- Holds a 33 cc petrol engine on four rubber dampers, in the nose of an unmanned aircraft.
- Datum: the crank axis; x to port, z up.
- Dampers: 20 mm across, tapped M5, at (±44, 24), (0, −52) and (0, 58).
- Engine: four M5 screws at (±22, ±22), on spacers of 10 mm diameter.
- The engine's intake goes through the middle as the engine is fitted. Its injector block reaches a radius of 20.2 mm.
- Keep clear of a 24 mm fuel pump at (32, −48) and a throttle rod at (35, −15).
- Loads: 90 N thrust; 2.7 N m peak torque; 2 kg of engine and propeller at 4 g, centred 90 mm ahead.
- Heat, petrol and constant vibration.
- 150 a year.

All eight fixings can lie in one plane, so a flat plate does the job. Laser-cut 6061-T6, 4 mm thick, stands petrol and heat and needs no tooling.

A 58 mm square joins the engine screws, and four 20 mm arms, as wide as the dampers, run out to the mounts. The 44 mm centre hole lets the injector block through with 1.8 mm to spare, and leaves 6.4 mm of metal inside each engine screw's hole.

The upper arm is worst loaded. The engine's weight at 4 g gives 7 N m, which over the 110 mm between upper and lower damper is about 64 N. Thrust adds 22 N. At the 9 mm hole in that arm, 20 mm from the damper, 86 N × 20 mm on 29 mm³ is about 60 MPa. The alloy yields near 275 MPa, which leaves room for vibration. The lower arm has a 9 mm hole too. The pump stays about 9 mm clear.

CAD program (OpenSCAD, mm):

```openscad
// Engine carrier.

$fn = 96;

SIDES = [1, -1];  // port, starboard
CLEAR_5 = 5.5;  // clearance hole
FIREWALL_Y = -166;
FIRE_SHIELD_T = 0.3;
PLATE_T = 3;
CARRIER_T = 4;
SUPPORT_L = 42;
MOUNT_D = 20;
MOUNT_L = 15;
PLATE_Y = FIREWALL_Y - FIRE_SHIELD_T - PLATE_T;  // front faces
ARCH_Y = PLATE_Y - SUPPORT_L - PLATE_T;
CARRIER_Y = ARCH_Y - MOUNT_L - CARRIER_T;
SUPPORTS_XZ = [[44, 24], [-44, 24], [0, -52]];
CROWN_XZ = [0, 58];
ENGINE_BOLTS_XZ = [for (a = SIDES, b = SIDES) [a * 22, b * 22]];

// Place a profile in x and z across the aircraft at y; it extrudes forward.
module across(y) {
    translate([0, y, 0]) rotate([90, 0, 0]) children();
}

// Round holes at the given centres.
module holes(d, centres) {
    for (c = centres) translate(c) circle(d = d);
}

// A bar with round ends between two points.
module strut(a, b, width) {
    hull() {
        translate(a) circle(d = width);
        translate(b) circle(d = width);
    }
}

module carrier() {
    across(CARRIER_Y + CARRIER_T)
        linear_extrude(height = CARRIER_T)
            difference() {
                union() {
                    offset(r = 7) square(58 - 2 * 7, center = true);
                    for (end = concat(SUPPORTS_XZ, [CROWN_XZ]))
                        strut(0.4 * end, end, MOUNT_D);
                }
                holes(44, [[0, 0]]);
                holes(9, [[0, 38], [0, -35]]);
                holes(CLEAR_5, concat(SUPPORTS_XZ, [CROWN_XZ], ENGINE_BOLTS_XZ));
            }
}

carrier();
```
